A welding robot's arm turns on this base, which passes 2.5 kN of weight, 3,800 N m of tilting and 2,000 N m of twist to four M20 floor anchors on a 440 mm square. Heights are from the floor and distances from the turning axis: a reducer's output disc (180 mm pilot, twelve M12 threads on a 140 mm circle) seats at 100 mm, its grease drains out through the base, a 70 mm cable tube, held from below by four M5 screws on an 88 mm circle, passes through its middle, and the turntable, 547 mm across its lugs, sweeps above 188 mm, and its middle, 334 mm across, above 106 mm. At the turntable's zero an 8 mm pin drops through it into the base, 192 mm from the axis and 70° anticlockwise from the front, seen from above. Behind the axis, a connector panel with eight M5 screws on 232 × 166 mm stands at 382 mm, centred 99 mm up, a battery lid with four M5 screws on 54 × 190 mm covers a 66 × 150 mm opening at 331 mm, 192 mm up, and a stop block with a 30 × 120 mm foot and two M12 screws 90 mm apart sits 163 mm up at 261 mm and takes 7.8 kN sideways; 300 bases are needed a year, for a dusty welding shop.

The base has to join a round reducer seat, a square of anchors and a closed cable box, with cables running between them. At 300 a year that is one sand casting in iron, with 1.5° of draft and a core for the box and the room under the deck.

A drum 422 mm across at its root carries the load down to a 510 mm square foot, with two gussets toward each corner. Tilting is worst toward a corner, where it pulls one anchor with 3,800 / 0.62 = 6.1 kN. The foot stands on four corner pads, so only these need facing on the foot's underside.

The deck is 16 mm thick and grows to 32 mm under the reducer, where the twelve screws clamp. The 180 mm pilot is 3 mm deep and gauged to H7.

The stop block's foot sits in a pocket 9 mm deep. Its wall takes the sideways blow, so the two M12 screws only hold the block down.

The model, in FreeCAD:

```python
"""Base."""

import math

import FreeCAD as App
import Part
from FreeCAD import Vector

UP, DOWN, FRONT, REAR, FAR, NEAR = (
    Vector(0, 0, 1), Vector(0, 0, -1), Vector(1, 0, 0), Vector(-1, 0, 0), Vector(0, 1, 0), Vector(0, -1, 0))


def on(way, x=0, y=0, z=0):
    """A place whose own z axis points along way, out of a face."""
    x_dir = FAR if way.x else FRONT
    return App.Placement(Vector(x, y, z), App.Rotation(x_dir, way.cross(x_dir), way, "ZXY"))


def pos(x=0, y=0, z=0):
    return App.Placement(Vector(x, y, z), App.Rotation())


def turn(angle):
    return App.Placement(Vector(), App.Rotation(Vector(0, 0, 1), angle))


def polar(radius, angle):
    return radius * math.cos(math.radians(angle)), radius * math.sin(math.radians(angle))


def ring(at, radius, count, start=0):
    return [at * pos(*polar(radius, start + 360 * k / count)) for k in range(count)]


def spots(at, points):
    return [at * pos(u, v) for u, v in points]


def corners(at, length, width):
    return spots(at, [(u * length / 2, v * width / 2) for u in (-1, 1) for v in (-1, 1)])


def lifted(places, height):
    return [at * pos(0, 0, height) for at in places]


def flipped(places, depth):
    """The same holes, seen from the face that lies depth behind."""
    return [at * App.Placement(Vector(0, 0, -depth), App.Rotation(Vector(1, 0, 0), 180)) for at in places]


class Holes:
    def __init__(self, at, d, depth, kind="drill"):
        self.at = at
        self.d = d
        self.depth = depth
        self.kind = kind  # drill, tap, ream, spotface, bore, or seat: a bore that fits, with a lead-in


DRAFT = 1.5
STOCK = 3  # on the faces of castings that are machined
LEAD_IN = 0.5
CLEAR = {3: 3.4, 4: 4.5, 5: 5.5, 6: 6.6, 8: 9, 10: 11, 12: 13.5}
GLAND_W = 2.7
GLAND_H = 1.6


class Reducer:
    """The case's flange seats on z = 0; the output face looks up."""

    def __init__(self, out_d, out_pcd, out_count):
        self.out_d = out_d
        self.out_pcd = out_pcd
        self.out_count = out_count


RV1 = Reducer(180, 140, 12)  # hollow cycloidal 100C


def output_holes(at, unit):
    return ring(at, unit.out_pcd / 2, unit.out_count, 180 / unit.out_count)


def o_ring_room(at, d):
    return Holes([at], d + 2 * GLAND_W, GLAND_H, "bore")


FOOT, FOOT_H, PAD, PAD_H, ANCHORS, ANCHOR_H = 510, 28, 156, 4, 440, 34
DRUM_R, DRUM_H, BASE_WALL = 211, 185, 12
DECK_Z, DECK_T, DECK_SEAT_Z, DECK_UNDER_Z = 92, 16, 100, 68
PILOT_H = 3  # how far the reducer's output disc enters the deck
BOX_X, BOX_W, BOX_H, BOX_FRAME = -382, 260, 160, 16
HATCH_X, HATCH_H, HATCH_L, HATCH_W, LID_SCREW_X = -331, 192, 66, 150, -358
STOP_X = -261
STOP_Z = 163
STOP_T = 30
STOP_L = 120
STOP_SUNK = 9
STOP_SCREWS = 90
J1_ZERO_ANGLE = 70
J1_ZERO = polar(192, J1_ZERO_ANGLE)
J1_ZERO_D = 8
SIDE_PAD_Y, SIDE_PAD_L, SIDE_PAD_H = 217, 120, 100
SUMP_D, SUMP_H, DRAIN_Z, DRAIN_THREAD = 104, 12, 84, 16  # J1's grease leaves under the carrier
DRAIN_RIB = RV1.out_d / 2 - 10, DRUM_R - 5  # from and to
CELLAR_WALL, CELLAR_WALL_T, CELLAR_WINDOW = on(REAR, -210, 0, 44), 20, (100, 40, 19)  # closes the connector box
PANEL_W = 250
PANEL_H = 184
PANEL_Z = 99
TUBE_D = 70
DECK_SEAT, DECK_UNDER = on(UP, z=DECK_SEAT_Z + PILOT_H), on(DOWN, z=DECK_UNDER_Z)
BOX_FACE = on(REAR, BOX_X, 0, PANEL_Z)
PANEL_SCREWS = [(u * (PANEL_W / 2 - 9), v * (PANEL_H / 2 - 9)) for u in (-1, 0, 1) for v in (-1, 0, 1) if u or v]
HATCH = on(UP, HATCH_X, 0, HATCH_H)
LID_SCREWS = [(u * (LID_SCREW_X - HATCH_X), v * (HATCH_W / 2 + 20)) for u in (1, -1) for v in (-1, 1)]  # thumb screws behind, low heads in front
BASE_EARTH = on(DOWN, HATCH_X, 60, PAD_H)
STOP_SEAT = on(UP, STOP_X, 0, STOP_Z)
STOP_SPOTS = [(0, -STOP_SCREWS / 2), (0, STOP_SCREWS / 2)]
TUBE_SPOTS = ring(App.Placement(), 44, 4, 45)
LIFTING_SEATS, SEAT_SUNK = corners(on(UP, z=FOOT_H), 244, 464), 2  # for eyebolts DIN 580 M12, clear of the ribs
J1_DRAIN = on(FAR, 0, SIDE_PAD_Y, DRAIN_Z)
BASE_HOLES = {
    "eyebolt seats": Holes(LIFTING_SEATS, 32, SEAT_SUNK, "bore"),
    "lifting threads": Holes(lifted(LIFTING_SEATS, -SEAT_SUNK), 12, FOOT_H - PAD_H - SEAT_SUNK, "tap"),
    "drain holes": Holes(ring(on(UP, z=DECK_Z), 150, 4, 45), CLEAR[6], DECK_T),
    "reducer pilot": Holes([DECK_SEAT], RV1.out_d, PILOT_H, "seat"),
    "grease sump": Holes(lifted([DECK_SEAT], -PILOT_H), SUMP_D, SUMP_H, "bore"),
    "grease way": Holes([J1_DRAIN], DRAIN_THREAD - 1.5, SIDE_PAD_Y - SUMP_D / 2 + 9),
    "grease drain": Holes([J1_DRAIN], DRAIN_THREAD, 16, "tap"),
    "J1 zero": Holes([on(UP, *J1_ZERO, DRUM_H)], J1_ZERO_D, 16, "ream"),
    "pad threads": Holes(spots(on(NEAR, 0, -SIDE_PAD_Y, DRAIN_Z), [(-30, 0), (30, 0)]), 10, 18, "tap"),
    "tube seat": Holes([DECK_UNDER], TUBE_D, DECK_SEAT_Z - DECK_UNDER_Z, "bore"),
    "tube O-ring": o_ring_room(DECK_UNDER, TUBE_D),
    "carrier screws": Holes(output_holes(DECK_UNDER, RV1), CLEAR[12], DECK_SEAT_Z - DECK_UNDER_Z),
    "tube screws": Holes([DECK_UNDER * at for at in TUBE_SPOTS], 5, 14, "tap"),
    "anchor holes": Holes(corners(on(UP, z=ANCHOR_H), ANCHORS, ANCHORS), 22, ANCHOR_H),  # for M20
    "dowel holes": Holes(spots(on(DOWN), [(ANCHORS / 2 + 12, v * 175) for v in (-1, 1)]), 12, 16, "ream"),
    "stop screws": Holes(spots(STOP_SEAT, STOP_SPOTS), 12, 30, "tap"),
    "lid screws": Holes(spots(HATCH, LID_SCREWS), 5, 14, "tap"),
    "earth screw": Holes([BASE_EARTH], 6, BASE_WALL, "tap"),
    "panel screws": Holes(spots(BOX_FACE, PANEL_SCREWS), 5, 14, "tap"),
}


def rounded(length, width, radius):
    """The corners of a rectangle, each as x, y and radius."""
    u, v = length / 2, width / 2
    return [(-u, -v, radius), (u, -v, radius), (u, v, radius), (-u, v, radius)]


def outline(shape, inset=0):
    """The wire round square corners that are given counterclockwise, drawn in by inset."""
    arcs = []
    for k, (x, y, radius) in enumerate(shape):
        before, after = shape[k - 1], shape[(k + 1) % len(shape)]
        corner = Vector(x, y, 0)
        a = (corner - Vector(before[0], before[1], 0)).normalize()
        b = (Vector(after[0], after[1], 0) - corner).normalize()
        corner = corner + (UP.cross(a) + UP.cross(b)) * inset
        r = radius - inset if a.cross(b).z > 0 else radius + inset
        centre = corner - a * r + b * r
        arcs.append((corner - a * r, centre + (a - b) * (r / math.sqrt(2)), corner + b * r))
    edges = []
    for k, (start, middle, end) in enumerate(arcs):
        edges.append(Part.Arc(start, middle, end).toShape())
        edges.append(Part.LineSegment(end, arcs[(k + 1) % len(arcs)][0]).toShape())
    return Part.Wire(edges)


def prism(at, shape, height, taper=0):
    if taper:
        top = outline(shape, height * math.tan(math.radians(taper)))
        top.translate(Vector(0, 0, height))
        solid = Part.makeLoft([outline(shape), top], True, True)
    else:
        solid = Part.Face(outline(shape)).extrude(Vector(0, 0, height))
    return solid.transformed(at.toMatrix())


def boss(places, radius, height, taper=DRAFT):
    solids = []
    for at in places:
        if taper:
            solid = Part.makeCone(radius, radius - height * math.tan(math.radians(taper)), height)
        else:
            solid = Part.makeCylinder(radius, height)
        solids.append(solid.transformed(at.toMatrix()))
    return solids


def gusset(at, length, height, thick):
    """A rib that runs out along the place's x axis."""
    foot, top = outline(rounded(length, thick, 3)), outline(rounded(12, thick * 0.7, 3))
    foot.translate(Vector(length / 2, 0, 0))
    top.translate(Vector(9, 0, height))
    return Part.makeLoft([foot, top], True, True).transformed(at.toMatrix())


def machine(part, holes):
    for hole in holes.values():
        part = part.cut(boss(lifted(hole.at, -hole.depth), hole.d / 2, hole.depth, 0))
        if hole.kind == "seat":
            for at in lifted(hole.at, -LEAD_IN):
                cone = Part.makeCone(hole.d / 2, hole.d / 2 + LEAD_IN, LEAD_IN)
                part = part.cut(cone.transformed(at.toMatrix()))
    return part


def foot_outline():
    out, side = FOOT / 2, FOOT / 2 - PAD
    deep = out - 28
    return [
        (-out, -out, 22),
        (-side, -out, 5), (-side, -deep, 22), (side, -deep, 22), (side, -out, 5),
        (out, -out, 22),
        (out, -side, 5), (deep, -side, 22), (deep, side, 22), (out, side, 5),
        (out, out, 22),
        (side, out, 5), (side, deep, 22), (-side, deep, 22), (-side, out, 5),
        (-out, out, 22),
    ]


def drain_rib():
    """Round the grease way, from inside the deck's boss into the drum's wall."""
    return boss([on(FAR, 0, DRAIN_RIB[0], DRAIN_Z)], DRAIN_THREAD - 1, DRAIN_RIB[1] - DRAIN_RIB[0], 0)[0]


def stop_foot():
    return rounded(STOP_T, STOP_L, 7)


def connector_box():
    half = BOX_W / 2
    top = half - (BOX_H - PAD_H) * math.tan(math.radians(DRAFT))
    start = BOX_X - 20
    section = Part.makePolygon([
        Vector(start, -half, PAD_H),
        Vector(start, half, PAD_H),
        Vector(start, top, BOX_H),
        Vector(start, -top, BOX_H),
        Vector(start, -half, PAD_H),
    ])
    box = Part.Face(section).extrude(Vector(-BOX_X - 20, 0, 0))
    box = box.makeFillet(8, [e for e in box.Edges if e.CenterOfMass.z > BOX_H - 0.01 and e.Length > BOX_W])
    box = box.fuse([
        prism(on(UP, HATCH_X - 20, 0, PAD_H), rounded(2 * (HATCH_X - BOX_X) + 45, BOX_W + 2, 10), HATCH_H - PAD_H, DRAFT),
        prism(on(UP, STOP_X, 0, BOX_H - 1), rounded(STOP_T + 18, STOP_L + 34, 12), STOP_Z + STOP_SUNK - BOX_H + 1, 5),
    ])
    return box.common(Part.makeBox(-BOX_X, BOX_W + 40, HATCH_H + 10, Vector(BOX_X, -BOX_W / 2 - 20, 0)))


def base_skin():
    skin = prism(on(UP, z=PAD_H), foot_outline(), FOOT_H - PAD_H, DRAFT)
    skin = skin.makeFillet(3, [e for e in skin.Edges if e.CenterOfMass.z > FOOT_H - 0.01])
    parts = []
    for at in corners(on(DOWN, z=PAD_H), FOOT - PAD + 52, FOOT - PAD + 52):
        parts.append(prism(at, rounded(PAD - 56, PAD - 56, 21), PAD_H, 5))
    parts += boss([on(UP, z=PAD_H)], DRUM_R, DRUM_H - PAD_H)
    parts += connector_box().Solids
    parts += boss(corners(on(UP, z=FOOT_H - 1), ANCHORS, ANCHORS), 24, ANCHOR_H - FOOT_H + 1, 10)
    for angle in range(45, 360, 90):
        for side in (-36, 36):
            parts.append(gusset(turn(angle) * pos(DRUM_R - 18, side, FOOT_H - 2), 108, 42, 14))
    for angle in (0, 180):
        parts.append(prism(turn(angle) * on(UP, 0, SIDE_PAD_Y - 10, FOOT_H - 1), rounded(SIDE_PAD_L, 20, 6), SIDE_PAD_H, DRAFT))
    for part in parts:
        skin = skin.fuse(part)
    skin = skin.removeSplitter()

    # the well's seam lies in the boss of J1's zero
    well = boss([on(DOWN, z=DRUM_H + STOCK) * turn(-J1_ZERO_ANGLE)], DRUM_R - BASE_WALL - 4, DRUM_H + STOCK - DECK_Z, 2)[0]
    well = well.makeFillet(8, [e for e in well.Edges if e.CenterOfMass.z < DECK_Z + 0.01])
    skin = skin.cut(well)

    parts = boss([on(UP, z=DECK_Z)], RV1.out_d / 2 + 11, DECK_SEAT_Z + PILOT_H - DECK_Z, 10)
    parts += boss([on(UP, *J1_ZERO, DECK_Z)], 15, DRUM_H - DECK_Z)
    parts.append(drain_rib())
    for part in parts:
        skin = skin.fuse(part)
    return skin.removeSplitter()


def base_room():
    """Under the deck and inside the connector box."""
    floor, inside = PAD_H + BASE_WALL, BOX_W - 2 * BASE_WALL - 6
    room = Part.makeBox(-BOX_X - 120, inside, BOX_H - BASE_WALL - floor, Vector(BOX_X + BOX_FRAME, -inside / 2, floor))
    room = room.makeFillet(8, room.Edges)
    room = room.cut(boss([on(UP)], DRUM_R - 3, DRUM_H, 0))
    room = room.cut(prism(on(DOWN, STOP_X, 0, BOX_H), rounded(STOP_T + 18, STOP_L + 34, 12), 18))
    room = room.cut(boss(spots(on(DOWN, STOP_X, 0, BOX_H), STOP_SPOTS), 17, 38, 3))
    room = room.fuse([
        prism(on(UP, HATCH_X, 0, BOX_H - 30), rounded(HATCH_L, HATCH_W, 10), HATCH_H - BOX_H + 40),
        prism(BOX_FACE * pos(0, 0, 10), box_opening(), BOX_X - 10 - HATCH_X - HATCH_L / 2),  # cores out the shoulders beside the hatch
    ])

    # the cellar's seam lies in its wall to the connector box
    cellar = boss([on(UP, z=-10) * turn(180)], DRUM_R - BASE_WALL, DECK_Z - DECK_T + 10)[0]
    cellar = cellar.makeFillet(8, [e for e in cellar.Edges if e.CenterOfMass.z > DECK_Z - DECK_T - 0.01])
    cellar = cellar.cut(boss([on(DOWN, z=DECK_Z - DECK_T)], RV1.out_d / 2 + 2, DECK_Z - DECK_T - DECK_UNDER_Z, 20))
    room = room.fuse(cellar)
    room = room.cut(drain_rib())
    room = room.cut(prism(CELLAR_WALL, rounded(CELLAR_WINDOW[0] + 24, 2 * (CELLAR_WALL.Base.z - PAD_H), 3), -CELLAR_WALL_T))
    room = room.fuse(prism(CELLAR_WALL * pos(0, 0, 1), rounded(*CELLAR_WINDOW), -CELLAR_WALL_T - 2))
    return room.removeSplitter()


def box_opening():
    return rounded(PANEL_W - 2 * BOX_FRAME - 4, PANEL_H - 2 * BOX_FRAME - 4, 12)


base = base_skin().cut(base_room())
base = base.cut(prism(STOP_SEAT, stop_foot(), STOP_SUNK))
base = machine(base, BASE_HOLES)
way = BASE_HOLES["grease way"]
base = base.cut(boss(flipped(way.at, way.depth), way.d / 2, 0.3 * way.d, 59))  # the drill's point

result = base.removeSplitter()
Part.show(result)
```
